On the outer face of a robot's tilting arm, a small cover hides a cable plug, and rain must not reach it. Seen from the side, with the tilt axis as datum, a 25 mm shaft ends flush with the arm; its cable leaves by a 12 mm bore, and its keyway reaches 15.3 mm out to the rear, level with the axis. The plug lies on the arm from 16 to 33 mm above the axis and is 12 wide. Above it the cable runs in a groove, shut by a rubber grommet 10 mm wide from 57 to 65. The cover's hollow is 16 mm wide, from 8 below the axis to 56 above; its rim is an arc of 30 mm radius centred 12 below, joined to lobes of 9 mm radius round two of its M3 screws. These sit 34 mm to either side, 55 above; a third is 31 below. Two M5 countersunk screws of the arm lie flush under the cover, 24 to either side, 54 above. Cover and arm stand 0.8 mm apart. 150 a year.

Water has four ways in: under the cover's rim, along the shaft and its keyway, down the groove, and through the arm's screw holes. One flat sheet can close all but the second, which needs sealant too, so I fill the cover's whole outline and cut out only what must pass.

One opening with the hollow's outline, 16 mm wide from 8 below the axis to 56 above, clears the bore, the cable and the plug. A hole of 14 mm for the bore and a window for the plug, from 15 mm above the axis, would cover more of the shaft. But the strip left between them, 8 mm high, would belong behind the cable that runs from bore to plug. The sheet is glued to the cover and comes when that cable is already plugged in, so the strip could not get there.

Beside and below the bore the sheet lies on the shaft's end and on the arm, and so covers the keyway and most of the joint between them. Above the bore the opening lays the joint bare. So once the arm is on its shaft, and before the cable is threaded through, the joint and the keyway are filled flush with sealant; a chamfer of 0.8 round the shaft's end gives it a bed. Where the joint is bare only the sealant keeps water out, so this spot needs a spray test. The strip above the opening presses on the grommet, which closes the groove.

EPDM stands weather and sun. A sheet of 1 mm in a gap of 0.8 would be squeezed by a fifth. Solid rubber won't do: it has to flow sideways to be squeezed, and so thin a sheet under some 60 cm² of cover hardly can, so three M3 screws would not close the gap. So I take closed-cell EPDM foam. But foam wants to be squeezed by a quarter to a half, and a sheet of 1 mm can come 0.3 thinner and not touch at all. So it is 1.5 mm thick, and one that comes at 1.2 is still squeezed by a third. About 0.12 MPa squeezes the full 1.5 mm to 0.8, by nearly half: 720 N in all, or 240 a screw, too little to bend the small cover. It is laser-cut. Foam can't hold the gap, so at each screw a large M3 washer of 9 x 0.8 does, in a hole of 9.5. The washers are stuck to the cover, so that none is lost when it comes off. The upper two holes reach 0.3 mm over the edges of the arm's M5 screws, but foam at least 4 mm wide still rings each pair.

The model, in build123d:

```python
"""Cover gasket. Seals the plug's room all round: on the arm, on the tilt shaft's end, and on the grommet in the groove"""

from math import acos, degrees
from typing import NamedTuple
from build123d import *

CUT = Mode.SUBTRACT
PAN_Y = 42
TILT_Z = 790
ARM_X = 98
ARM_T = 12
CABLE_ROOM = (16, 56)
COVER_SEAL = (1.5, 0.8)  # closed-cell EPDM foam: free and fitted thickness
WASHER_HOLE = 9.5  # for the washers 9 x 0.8 that hold the gap
ARM_PAD, ARM_COVER_T = (-12, 30), (9, 3)  # centre and radius of the cover's round end; how far this cover stands out from its arm, and the plain cap from the other arm
SUNK = "ISO10642"


def facing(point, way, x_dir=None):
    """A place at `point` whose z axis looks along `way`."""
    return Location(Plane(point, x_dir or ((0, 1, 0) if abs(way[0]) > 0.9 else (1, 0, 0)), way))


def rod(d, z0, z1, mode=Mode.ADD):
    with Locations((0, 0, (z0 + z1) / 2)):
        return Cylinder(d / 2, abs(z1 - z0), mode=mode)


def lobed(*circles):
    """The outline that a band takes round circles (x, y, radius), given anticlockwise."""
    with BuildSketch(mode=Mode.PRIVATE) as outline:
        corners = []
        for (x0, y0, r0), (x1, y1, r1) in zip(circles, circles[1:] + circles[:1]):
            along = Vector(x1 - x0, y1 - y0)
            out = along.normalized().rotate(Axis.Z, -degrees(acos((r0 - r1) / along.length)))
            corners += [Vector(x0, y0) + out * r0, Vector(x1, y1) + out * r1]
        with BuildLine():
            for k in range(0, len(corners), 2):
                straight = Line(corners[k], corners[k + 1])
                TangentArc(corners[k + 1], corners[(k + 2) % len(corners)], tangent=straight % 1)
        make_face()
    return outline.sketch


class Screws(NamedTuple):
    """A set of like screws: the seats of their heads, repeated in each frame."""

    standard: str
    d: float
    length: float
    seats: list
    frames: tuple = (Pos(),)

    @property
    def places(self):
        return [frame * seat for frame in self.frames for seat in self.seats]

    def seen_from(self, frame):
        """The same screws in the coordinates of a piece that stands at `frame`."""
        return self._replace(seats=[frame.inverse() * place for place in self.places], frames=(Pos(),))


def holes_at(places, d, depth):
    with Locations(*places):
        rod(d, 0, -depth, CUT)


LEFT = (-1, 0, 0)
TURRET = Pos(0, PAN_Y, TILT_Z)
ARM_COVER_HOLES = [(-34, 55), (34, 55), (0, -31)]
CABLE_COVER_SCREWS = Screws(SUNK, 3, 16, [facing((-ARM_X - ARM_T - ARM_COVER_T[0], y, z), LEFT) for y, z in ARM_COVER_HOLES], [TURRET])


SHAFT_END = ARM_X + ARM_T


def arm_cover_outline():
    centre, radius = ARM_PAD
    y, z = ARM_COVER_HOLES[1]
    return lobed((0, centre, radius), (y, z, 9), (-y, z, 9))


def cable_room():
    """The cover's hollow; the sheet is open over all of it, so that it passes the plugged-in cable"""
    width, top = CABLE_ROOM
    return lobed((0, 0, width / 2), (0, top - width / 2, width / 2))


with BuildPart() as sheet:
    with BuildSketch(Plane.YZ.offset(-SHAFT_END)):
        add(arm_cover_outline())
        add(cable_room(), mode=CUT)
    extrude(amount=-COVER_SEAL[0])
    holes_at(CABLE_COVER_SCREWS.seats, WASHER_HOLE, CABLE_COVER_SCREWS.length)

result = sheet.part
```
